This piece leads eight wires onto terminals in a network jack: 1,000,000 a year, flame class V-0. Datum, in mm: mid-plane (x), rear end (y forwards), underside (z up) of the tray that holds it. It slides forwards to y 15.5 in this tray, 14.3 wide from z 1.1, 13.3 between rails from z 5.4, flaring from z 6.8 to 7.35, 0.9 wider over its rear 0.8, all closing in forwards by 0.5° a side; slots cross the rails at y 3.4 to 5.6 and 7.4 to 9.6. A board fills z 2.0 to 3.0 from y 1.3. The terminals stand on it, 0.4 thick in x, 2.6 wide, 1.6 above z 10, up to z 12, at x ±4.25 (y 1.9, 11.9) and ±5.25 (y 4.5, 9.3). Insulated wires, about 1 thick, cross with their undersides at z 9. A cover clips on at y 6.9 by 1.4 wide eyes: inner faces x ±7.03, lower edges z 9.85. It seats at z 13.6, and over each wire a rib, 1.1 wide at its end and notched to clear the terminal, reaches down to z 10.2. The cable's 2.5 tie pulls 50 N rearwards.

PC V0, injection moulded along the banks' height, with side slides for grooves, barbs and hooks. Two banks stand beside a 5.9 mm channel that brings the pairs in.

Each wire slot opens in a V and narrows to 0.9 mm at the bottom, where it grips the insulation. The pockets, 0.55 mm thick, guide the terminals from below through chamfered mouths. Above z 9 they are 2.0 mm wide, so the 1.6 mm fork can spread.

Four barbs catch the rails by 0.35 mm and grow out of the base. The cable's 50 N puts 50 / (4 × 0.35 × 1.4) = 26 MPa on them. A tongue behind the rear wall has a 2.7 mm seat for the tie, a wider flange at its end and a thicker root. The hooks reach x ±7.4, about 0.37 mm into the cover's eyes, with a sloped underside so that a pull frees them. The thick middle posts are cored from the channel.

The model, in CadQuery:

```python
"""Terminal block."""

import cadquery as cq
from math import radians, tan

DRAFT = 0.5
SLOPE = tan(radians(DRAFT))
PLAY = 0.1
WALL = 1.1  # tie flange, rear wall between the pockets, tray's floor: polycarbonate needs 1.0 to fill after draft
OVERALL_L, WIDTH, OVERALL_H = 32.3, 16.5, 22.0
LENGTH = 27.6
EDGE_R = 0.3
NOSE_R = 0.4
HEAD_Y = LENGTH - 12.1
RAMP_LAND = 0.5
ROOM_W, FLOOR_Z, RAIL_Z, TRAY_TOP = 15.2, WALL, 5.4, 7.35
RAIL_GAP, RAIL_CHAMFER = 14.2, 0.55
REBATE_L, LINING = 0.8, 0.45  # ahead of their rear rim the tray's sides are a full wall thick
BARB_YS, BARB_L, BARB_OUT = (3.5, 7.5), 2.0, 0.45  # the barbs meet the walls at their free upper edge
BLOCK_L, BLOCK_PARTING = HEAD_Y - PLAY, 3.7
BRIM_W, BRIM_TOP = 15.7, 8.65
BANK_W, BANK_L, BANK_TOP = 13.9, 13.8, 13.6
BANK_MID = BANK_L / 2
CHANNEL_W, CHANNEL_Z, CHANNEL_R, CHANNEL_DRAFT = 5.9, 5.3, 0.4, 1.0
WIRE_X, WIRE_YS = 4.75, (-5.0, -2.4, 2.4, 5.0)
GRIP_W, GRIP_H, WIRE_Z, WIRE_W, MOUTH_W, MOUTH_H = 0.9, 0.7, 9.0, 1.3, 1.8, 0.7  # wire slots
CORING_W, CORING_L = 8.6, 1.4
POCKET_L, POCKET_T, POCKET_MOUTH, FUNNEL_H, FORK_ROOM = 2.7, 0.55, 1.3, 0.5, 2.0
HOOK_W, HOOK_OUT, HOOK_Z, HOOK_H, HOOK_ANGLE = 1.1, 0.45, 9.85, 1.6, 55  # holds the cap with about 20 N
TONGUE_L = OVERALL_L - LENGTH
NECK_W = 7.0
NECK_H, TIE_W, ROOT_SIDE, ROOT_H = 1.9, 2.7, 2.0, 3.0  # a parallel seat for a 2.5 tie, then a gusset
FLANGE_W, FLANGE_SIDE, FLANGE_H = 8.2, 1.0, 2.3
CAP_TOP = 15.6
RIB_Z = WIRE_Z + 1.2
BOARD_T = 1.0
BOARD_Z = 2.0
BOARD_TOP = BOARD_Z + BOARD_T
STAGGER = 0.5
BODY_Z = 4.9
BANK_PINS = {-1: (4, 5, 1, 2), 1: (6, 3, 8, 7)}
IDCS = {n: (side * (WIRE_X + way * STAGGER), BANK_MID + y, 0)
        for side, pins in BANK_PINS.items() for n, y, way in zip(pins, WIRE_YS, (-1, 1, 1, -1))}


def across(y):
    """The workplane across the jack at y, facing forwards."""
    return cq.Workplane(cq.Plane((0, y, 0), (-1, 0, 0), (0, 1, 0)))


def symmetric(*half):
    """The points of an outline from its right half, given from the bottom up."""
    return [*half, *[(-u, v) for u, v in reversed(half)]]


def idc_pocket():
    """From below: a chamfered mouth and a guide that backs the tines; above the wire's seat, room for the fork to spread."""
    sections = []
    for z, length, thickness in ((0, POCKET_L, POCKET_MOUTH), (BOARD_TOP, POCKET_L, POCKET_MOUTH), (BOARD_TOP + FUNNEL_H, POCKET_L, POCKET_T),
                                 (BODY_Z, POCKET_L, POCKET_T), (WIRE_Z, FORK_ROOM, POCKET_T)):
        draft = 2 * (WIRE_Z - z) * SLOPE
        sections.append(cq.Workplane("XY", origin=(0, 0, z)).rect(thickness + draft, length + draft).val())
    draft = 2 * (BANK_TOP - WIRE_Z) * SLOPE
    room = (
        cq.Workplane("XY", origin=(0, 0, WIRE_Z))
        .rect(POCKET_T + PLAY, FORK_ROOM)
        .workplane(offset=BANK_TOP - WIRE_Z)
        .rect(POCKET_T + PLAY + draft, FORK_ROOM + draft)
        .loft(ruled=True)
    )
    return cq.Workplane(obj=cq.Solid.makeLoft(sections, True)).union(room)


def tongue_section(y, width, edge, height):
    """Flat on top and arched below."""
    return (
        across(y)
        .moveTo(-width / 2, CHANNEL_Z - edge)
        .lineTo(-width / 2, CHANNEL_Z)
        .lineTo(width / 2, CHANNEL_Z)
        .lineTo(width / 2, CHANNEL_Z - edge)
        .threePointArc((0, CHANNEL_Z - height), (-width / 2, CHANNEL_Z - edge))
        .close()
    )


brim = TRAY_TOP + PLAY

# Base and rear wall, grooved for the tray's rails and tapered like them
block = cq.Workplane("XY")
for inset, length in ((LINING, BLOCK_L), (0, REBATE_L - PLAY)):
    side, waist = ROOM_W / 2 - inset - PLAY, RAIL_GAP / 2 - inset - PLAY
    outline = across(0).polyline(
        symmetric((side, FLOOR_Z), (side, RAIL_Z - 2 * PLAY), (waist, RAIL_Z - 2 * PLAY), (waist, brim - RAIL_CHAMFER),
                  (waist + RAIL_CHAMFER, brim), (BRIM_W / 2, brim), (BRIM_W / 2, BRIM_TOP))
    ).close()
    rear = outline.val().fillet2D(NOSE_R, outline.vertices("<Z").vals())
    front = rear.offset2D(-length * SLOPE, "intersection")[0].translate(cq.Vector(0, length, 0))
    block = block.union(cq.Workplane(obj=cq.Solid.makeLoft([rear, front], True)))

# Banks and cable channel. The ends are drafted, and an apron covers the board up to the tray's front end
banks = (
    cq.Workplane("XY", origin=(0, (BLOCK_L - WALL) / 2, BRIM_TOP - EDGE_R))
    .rect(BANK_W, BLOCK_L + WALL)
    .extrude(BANK_TOP - BRIM_TOP + EDGE_R, taper=DRAFT)
)
lean = (CAP_TOP - BLOCK_PARTING) * SLOPE
side_view = (
    cq.Workplane("YZ")
    .polyline([(BLOCK_PARTING * SLOPE, 0), (BLOCK_L, 0), (BLOCK_L, CHANNEL_Z), (BANK_L, CHANNEL_Z),
               (BANK_L - lean, CAP_TOP), (lean, CAP_TOP), (0, BLOCK_PARTING)])
    .close()
    .extrude(WIDTH, both=True)
)
channel = (
    across(0)
    .polyline(symmetric((CHANNEL_W / 2, CHANNEL_Z),
                        (CHANNEL_W / 2 + OVERALL_H * tan(radians(CHANNEL_DRAFT)), CHANNEL_Z + OVERALL_H)))
    .close()
    .extrude(BLOCK_L)
    .edges("|Y and <Z")
    .fillet(CHANNEL_R)
)
block = block.union(banks).intersect(side_view).cut(channel)
block = block.faces(">Z").edges("|Y").fillet(EDGE_R)

# Wire slots with V mouths; the middle posts are cored from the channel
throat = BANK_TOP - MOUTH_H
slot = (
    cq.Workplane("YZ")
    .polyline(symmetric((GRIP_W / 2, WIRE_Z), (GRIP_W / 2 + GRIP_H * SLOPE, WIRE_Z + GRIP_H), (WIRE_W / 2, RIB_Z - PLAY),
                        (WIRE_W / 2 + (throat - RIB_Z) * SLOPE, throat), (MOUTH_W / 2, BANK_TOP)))
    .close()
    .extrude(WIDTH, both=True)
)
for y in WIRE_YS:
    block = block.cut(slot.translate((0, BANK_MID + y, 0)))
coring = (
    cq.Workplane("XY", origin=(0, BANK_MID, BANK_TOP))
    .placeSketch(cq.Sketch().rect(CORING_W, CORING_L).vertices().fillet(EDGE_R))
    .extrude(CHANNEL_Z - BANK_TOP, taper=DRAFT)
)
block = block.cut(coring)

# Board recess and IDC pockets
recess = cq.Workplane("XY", origin=(0, WALL, 0)).box(WIDTH, LENGTH - WALL, BOARD_TOP, centered=(True, False, False))
block = block.cut(recess)
pocket = idc_pocket()
for place in IDCS.values():
    block = block.cut(pocket.translate(place))

# Barbs for the notches in the tray's rails, rooted in the base; hooks for the cap's fingers
for y in BARB_YS:
    flank = RAIL_GAP / 2 - LINING - PLAY - y * SLOPE
    barb = (
        cq.Workplane("XY", origin=(0, 0, BLOCK_PARTING))
        .polyline([(flank - PLAY, y), (flank + BARB_OUT, y), (flank + BARB_OUT, y + RAMP_LAND), (flank - PLAY, y + BARB_L)])
        .close()
        .extrude(brim - BLOCK_PARTING)
    )
    block = block.union(barb).union(barb.mirror("YZ"))
flank, tip = BANK_W / 2 - PLAY, BANK_W / 2 + HOOK_OUT
under = HOOK_Z + HOOK_OUT / tan(radians(HOOK_ANGLE))
hook = (
    across(BANK_MID)
    .polyline([(flank, HOOK_Z - PLAY / tan(radians(HOOK_ANGLE))), (tip, under), (tip, under + PLAY), (flank, HOOK_Z + HOOK_H)])
    .close()
    .extrude(HOOK_W / 2, both=True)
)
block = block.union(hook).union(hook.mirror("YZ"))

# Tongue for the cable tie: neck and flange
neck = [tongue_section(y, NECK_W, FLANGE_SIDE, NECK_H).val() for y in (-TONGUE_L, WALL + TIE_W - TONGUE_L)]
root = tongue_section(PLAY, NECK_W, ROOT_SIDE, ROOT_H).val()
block = block.union(cq.Workplane(obj=cq.Solid.makeLoft([*neck, root], True)))
block = block.union(tongue_section(-TONGUE_L, FLANGE_W, FLANGE_SIDE, FLANGE_H).extrude(WALL))

result = block
```
